Each pole of a 160 A contactor has a copper strip curled round a steel core, between two steel plates. A thin fibre flange covers the strip's side. This part keeps that flange in place.

- It slips over an insulating sleeve, 12 mm outside diameter, on the core's axis.
- It fills the space between the flange's outer face and the plate: 6.2 mm, to go together without force.
- The flange is 1 mm thick and 26 across. Behind it the copper begins 7 mm from the axis above and in front, and 11 mm below; to the rear the curl is open. The push should reach copper.
- It must insulate strip from plate, and stand the heat of the strip and of the arcs nearby.
- 6,000 a year.

A plain ring is enough, and tube already has the shape: filament-wound glass-reinforced plastic, sawn to length. It insulates, and it keeps its length beside hot copper, where a soft plastic could creep.

The bore is 12.2, a free fit on the sleeve. The length is 6, which leaves 0.2 mm so that the plates clamp on their own supports and not on this ring. The outside is 15. That puts its edge 7.5 mm from the axis, just past the start of the copper above and in front, about two fifths of the way round. Over the rest the ring stands above the open curl, and the flange itself carries the push across: its rim, 13 mm from the axis, also rests on the copper below. The 0.2 mm left free keeps the plates from pressing it in.

The model, in CadQuery:

```python
"""Flange spacer."""

import cadquery as cq

FLANGE_BORE = 12.2
SPACER_D = 15
SPACER_L = 6

result = (
    cq.Workplane("XY")
    .circle(SPACER_D / 2)
    .circle(FLANGE_BORE / 2)
    .extrude(SPACER_L)
)
```
